Behind a quadcopter's nose sits a block that ties the front of the body to the frame and holds a capacitor. Datum: x forward from the craft's centre, y left, z up from the frame's top, on which the block stands.

- Two M2 screws come up at x 28, y ±3.3 and reach 4 mm into it.
- A 4.0 mm spacer crosses it at x 24.2, z 6.4.
- Two 4.0 mm clamp pins slide in it crosswise at x 24.1, z 16.6, one from each side, in as far as y ±4.6.
- The capacitor is 8 mm across and 11.5 long. It lies along x from 22.2, its axis at z 13.6, and is already soldered to the board when the block goes in from the front.
- Four thin wires from a receiver in the nose run aft over the capacitor, at z 18.4.

The nose leaves room 12.8 mm wide and forward to x 33.3. The drive board reaches x 21.5, up to z 3.4. The block shares a 50 N rearward knock on the nose. Make 150 a year.

Since the capacitor is already in place, the block must slide under it. A trough of 4.1 mm radius therefore runs through from end to end. It stays open at the top for the receiver's wires.

The trough leaves two cheeks, each 2.2 mm thick at its narrowest, and these guide the clamp pins. The spacer's bore passes below with about 1 mm of nylon over it. Both bores are 4.3 mm with a small countersink, so pins and spacer find their way in.

The block is 12.6 mm wide and solid elsewhere, since it carries the knock down to the frame. Holes 3 mm wide and 4.8 mm deep in the base take brass inserts for the two screws.

I print it in PA12 powder, which needs no supports in the crossing bores. It lies on its side, so the cheeks lie within the layers and not across them.

The model, in FreeCAD:

```python
"""Nose cradle. Ties the spacer (at LOW_SCREW) to the frame, guides the clamp pins (at LOCK_SCREW), and slides under the capacitor.
Here z counts from the frame's underside, so it is FRAME_T (4 mm) more than in the brief."""

import math
import FreeCAD as App
import Part
from FreeCAD import Vector

INSERT_D = 3.0
INSERT_HOLE = 4.8
PLAY, GLUE_GAP = 0.3, 0.1  # of printed slip fits; round glued seats
FRAME_T = 4.0
CRADLE_SCREW = (28.0, 3.3)
CAP_AT = (22.2, 17.6)
CAP_D = 8.0
CAP_L = 11.5
LOW_SCREW = (24.2, 10.4)
STANDOFF_D = 4.0
SLEEVE_R, LOCK_SLEEVE_R = 3.2, 3.6
PIVOT = (12.0, 29.5)
LOCK_R, LOCK_ANGLE = 15.0, -36.5
LOCK_SCREW = (PIVOT[0] + LOCK_R * math.cos(math.radians(LOCK_ANGLE)), PIVOT[1] + LOCK_R * math.sin(math.radians(LOCK_ANGLE)))
CRADLE_HALF, CRADLE_X = 6.3, (22.2, 33.0)
SIDES = (-1, 1)


def both_sides(x, y):
    return [(x, s * y) for s in SIDES]


GUARD_SCREWS = both_sides(*CRADLE_SCREW)


def rim(at, r, angle):
    """The point at an angle on a sleeve round (x, z), on the cradle's -y side."""
    return Vector(at[0] + r * math.cos(angle), -CRADLE_HALF, at[1] + r * math.sin(angle))


# Side outline: the two sleeves share a tangent on the left
dx, dz = LOCK_SCREW[0] - LOW_SCREW[0], LOCK_SCREW[1] - LOW_SCREW[1]
tangent = math.atan2(dz, dx) + math.acos((SLEEVE_R - LOCK_SLEEVE_R) / math.hypot(dx, dz))
corner = math.pi + math.acos((LOW_SCREW[0] - CRADLE_X[0]) / SLEEVE_R)  # where the low sleeve meets the left face

lock_start = rim(LOCK_SCREW, LOCK_SLEEVE_R, 0)
lock_end = rim(LOCK_SCREW, LOCK_SLEEVE_R, tangent)
low_start = rim(LOW_SCREW, SLEEVE_R, tangent)
low_end = rim(LOW_SCREW, SLEEVE_R, corner)
foot = Part.makePolygon([
    low_end,
    Vector(CRADLE_X[0], -CRADLE_HALF, FRAME_T),
    Vector(CRADLE_X[1], -CRADLE_HALF, FRAME_T),
    Vector(CRADLE_X[1], -CRADLE_HALF, CAP_AT[1]),
    lock_start,
])
profile = Part.Wire([
    Part.Arc(lock_start, rim(LOCK_SCREW, LOCK_SLEEVE_R, math.pi / 2), lock_end).toShape(),
    Part.LineSegment(lock_end, low_start).toShape(),
    Part.Arc(low_start, rim(LOW_SCREW, SLEEVE_R, (tangent + corner) / 2), low_end).toShape(),
    *foot.Edges,
])
cradle = Part.Face(profile).extrude(Vector(0, 2 * CRADLE_HALF, 0))

# Countersunk cross holes
hole_r = (STANDOFF_D + PLAY) / 2
for x, z in (LOW_SCREW, LOCK_SCREW):
    cradle = cradle.cut(Part.makeCylinder(hole_r, 2 * CRADLE_HALF, Vector(x, -CRADLE_HALF, z), Vector(0, 1, 0)))
    for s in SIDES:
        cradle = cradle.cut(Part.makeCone(hole_r + PLAY, hole_r, PLAY, Vector(x, s * CRADLE_HALF, z), Vector(0, -s, 0)))

# Capacitor seat, open at the top
seat_r = CAP_D / 2 + GLUE_GAP
seat_x, seat_z = CAP_AT[0] - CAP_L, CAP_AT[1]
left, right = Vector(seat_x, -seat_r, seat_z), Vector(seat_x, seat_r, seat_z)
up = Vector(0, 0, CAP_D)
seat = Part.Wire([
    Part.Arc(left, Vector(seat_x, 0, seat_z - seat_r), right).toShape(),
    *Part.makePolygon([right, right + up, left + up, left]).Edges,
])
cradle = cradle.cut(Part.Face(seat).extrude(Vector(2 * CAP_L, 0, 0)))

# Insert holes
for x, y in GUARD_SCREWS:
    cradle = cradle.cut(Part.makeCylinder(INSERT_D / 2, INSERT_HOLE, Vector(x, y, FRAME_T)))

result = cradle
Part.show(result)
```
